The front left arm of a 250 g quadcopter carries one motor out from the body. Origin on the motor's axis, x outward along the arm, y rearward, mm.

- The motor stands on top: four M2 screws from below on a 9 mm circle, on the axes, and a 4 mm hole for its shaft clip.
- A soft foot with a 2.5 mm sole covers the underside from x = -8.4 outward. It has 3.9 mm holes at the four screws, which must not clamp it.
- The root lies between two plates 4 mm apart; the upper one's edge is near x = -58. M2 screws pass at (-65.9, -3.4) and (-79.8, -4.1).
- A 4.7 mm screw head at (-79.2, 3.9) must stay clear.
- The opposite arm begins at the body's centreline, which crosses the x axis at -88.7, 56° to it.

Landings push 80 N up at the motor, and it must not stay bent. Wires run underneath.

Bending at the upper plate's edge governs: 80 N x 58 mm = 4,640 N mm. I choose 7075-T6 plate, 4 mm to fill the gap, routed 10.6 mm wide and anodised.

A solid bar would waste weight, so pockets from below leave a 0.8 mm top skin and side walls that grow with the moment, from 1.1 mm near the motor to 2.4 mm at the root. Zigzag ribs keep this open section from twisting. At the edge the modulus is about 15 mm³, so the stress is 310 MPa, under a yield of roughly 480.

Under the motor the pad is stepped 2.5 mm for the sole, all but four 3.8 mm bosses. The screws seat on these, metal on metal, and the foot stays unclamped.

The root swings to the front to take both screws and passes the neighbouring head by about 1.7 mm. Its end is cut parallel to the centreline, just short of it. A slot between the two screws saves a little more weight.

CAD program (CadQuery, mm):

```python
"""Front arm mirrored."""

import math

import cadquery as cq

MOTOR_X, MOTOR_Y = 73.5, 57.5  # wide X, 187 across the diagonal
FRONT_SWEEP = 34
ARM_T = 4
M2_CLEAR = 2.2
STANDOFF_AT = (17, 23.5)
ARM_SCREW_AT = (5, 16.3)  # on the rear arm's axis
ARM_W = 10.6
MOTOR_PCD = 9  # 1404 motor base: four M2 on a 9 mm circle
CLIP_HOLE_D = 4  # room for the motor's clip
FORK_ROOT, FORK_W = 10.3, 2.2
PAD_EDGE = [(-15, ARM_W / 2, 20), (1.5, 9.6, 5), (7.5, 5.6, 4), (12.4, 3.9, 1), (12.4, FORK_W / 2, 0.5), (FORK_ROOT, FORK_W / 2, 1.05)]
FRONT_ROOT = [(-55, ARM_W / 2, 8), (-65, 8, 6), (-83.4, 7.4, 1), (-86, 3.6, 1), (-82, 0.8, 3), (-68, -1.8, 10), (-56, -ARM_W / 2, 10)]
PAD_STEP, BOSS_D = -8.5, 3.8  # the pad is stepped for the foot's sole, all but four bosses on which the motor's screws seat
ARM_SKIN, ARM_RIB, POCKET_R = 0.8, 0.8, 1.05  # the underside is pocketed between zigzag ribs
POCKET_START, POCKET_END, POCKET_BAYS, POCKET_WALLS = -9.5, -58, 6, (0.9, 2.4)  # the walls grow toward the root
ROOT_SLOT_L, ROOT_SLOT_W = 8.4, 3.8  # between the root's two screws
FOOT_T = 2.5


def outline(corners):
    """A flat face through corners (x, y, radius)."""
    points = [c[:2] for c in corners]
    sketch = cq.Sketch().polygon(points + points[:1])
    for x, y, radius in corners:
        if radius:
            sketch.reset().vertices(cq.selectors.NearestToPointSelector((x, y, 0))).fillet(radius)
    return sketch.reset()


def on_arm(point, sweep):
    """A point of the rear left quarter, along and across its arm from the motor's axis."""
    x, y = point[0] - MOTOR_X, point[1] - MOTOR_Y
    c, s = math.cos(math.radians(sweep)), math.sin(math.radians(sweep))
    return (x * c + y * s, y * c - x * s)


def arm_pockets():
    """Triangles between zigzag ribs, which keep the open section from twisting"""
    near, far = (ARM_W / 2 - wall for wall in POCKET_WALLS)
    nodes = [(POCKET_START + (POCKET_END - POCKET_START) * k / POCKET_BAYS, (-1) ** k * (near + (far - near) * k / POCKET_BAYS)) for k in range(POCKET_BAYS + 1)]
    pockets = cq.Sketch().polygon([(POCKET_START, near), (POCKET_END, far), (POCKET_END, -far), (POCKET_START, -near), (POCKET_START, near)])
    for (ax, ay), (bx, by) in zip(nodes, nodes[1:]):
        length = math.hypot(bx - ax, by - ay)
        angle = math.degrees(math.atan2(by - ay, bx - ax))
        pockets.reset().push([((ax + bx) / 2, (ay + by) / 2)]).slot(length, ARM_RIB, angle, mode="s")
    return pockets.reset().vertices().fillet(POCKET_R).reset()


def arm_outline(root):
    return outline([(u, -v, r) for u, v, r in PAD_EDGE] + PAD_EDGE[::-1] + root)


def arm(root, sweep):
    """Along x, with the motor's axis at the origin and its underside on z = 0. Two screws hold its root; no wire passes through it."""
    outer, inner = (on_arm(p, sweep) for p in (STANDOFF_AT, ARM_SCREW_AT))
    middle = ((outer[0] + inner[0]) / 2, (outer[1] + inner[1]) / 2)
    pockets = cq.Workplane("XY").placeSketch(arm_pockets()).extrude(ARM_T - ARM_SKIN)
    step = (
        cq.Workplane("XY")
        .moveTo(PAD_STEP + 1.5 * ARM_W, 0)
        .rect(3 * ARM_W, 3 * ARM_W)
        .extrude(FOOT_T)
    )
    bosses = (
        cq.Workplane("XY")
        .polarArray(MOTOR_PCD / 2, 0, 360, 4)
        .circle(BOSS_D / 2)
        .extrude(FOOT_T)
    )
    return (
        cq.Workplane("XY")
        .placeSketch(arm_outline(root))
        .extrude(ARM_T)
        .pushPoints([outer, inner])
        .circle(M2_CLEAR / 2)
        .extrude(ARM_T, combine="cut")
        .pushPoints([middle])
        .slot2D(ROOT_SLOT_L, ROOT_SLOT_W)
        .extrude(ARM_T, combine="cut")
        .cut(pockets)
        .cut(step.cut(bosses))
        .pushPoints([(0, 0)])
        .circle(CLIP_HOLE_D / 2)
        .extrude(ARM_T, combine="cut")
        .polarArray(MOTOR_PCD / 2, 0, 360, 4)
        .circle(M2_CLEAR / 2)
        .extrude(ARM_T, combine="cut")
    )


def make_front_arm():
    """For the right side."""
    return arm(FRONT_ROOT, FRONT_SWEEP)


piece = make_front_arm()

result = piece.mirror("XZ")
```
